A drone's flight camera hangs between two metal side plates. The plates are 26 mm apart inside and the camera is 20 mm wide, centred. One of your parts fills the gap on each side.

Two M2 screws pass through each plate and your part into the camera. One is the tilt pivot; the other is 5.2 mm behind it and swings with the camera. Tightening the screws must hold the tilt by friction on the plate, yet let the camera turn in a crash rather than break. It should also keep some of the frame's buzz out of the picture.

The camera weighs 6.5 g, centred about 3.5 mm from the pivot, so at full thrust it needs less than 2 N mm to stay put. Other frame parts come no nearer than 13 mm to the pivot. Outdoors; 800 a year.

The gap is (26 - 20) / 2 = 3 mm, so that is the thickness. The rest is about friction at a useful radius. I make the part a disc, because a disc looks the same to the side plate at every tilt angle and never catches on an edge.

At 19.6 mm diameter it stays 3 mm inside the nearest frame part. Its broad face lies on the plate, where the slip happens. The face toward the camera has a 0.6 mm chamfer.

TPU suits both demands: it grips metal, squeezes under the screws, and lets the camera slip and be set again after a knock. A rigid disc would pass on vibration and lose its clamp with the slightest loosening.

Two 2.4 mm holes, 5.2 mm apart, clear the screws, so the disc turns with the camera. It is injection moulded in a plain two-part mould, parted at the broad face.

The part in FreeCAD (millimetres):

```python
"""Camera spacer."""

import FreeCAD as App
import Part
from FreeCAD import Vector

M2_CLEAR = 2.2
CAGE_W = 26
CAMERA_W = 20
CAMERA_SCREWS = 5.2
SPACER_D, SPACER_T, SPACER_EDGE = 19.6, (CAGE_W - CAMERA_W) / 2, 0.6

spacer = Part.makeCylinder(SPACER_D / 2, SPACER_T)
top_edges = [e for e in spacer.Edges if e.CenterOfMass.z > SPACER_T - 0.01]
spacer = spacer.makeChamfer(SPACER_EDGE, top_edges)
for y in (0, CAMERA_SCREWS):
    hole = Part.makeCylinder(M2_CLEAR / 2 + 0.1, SPACER_T + 2, Vector(0, y, -1))
    spacer = spacer.cut(hole)

result = spacer
Part.show(result)
```
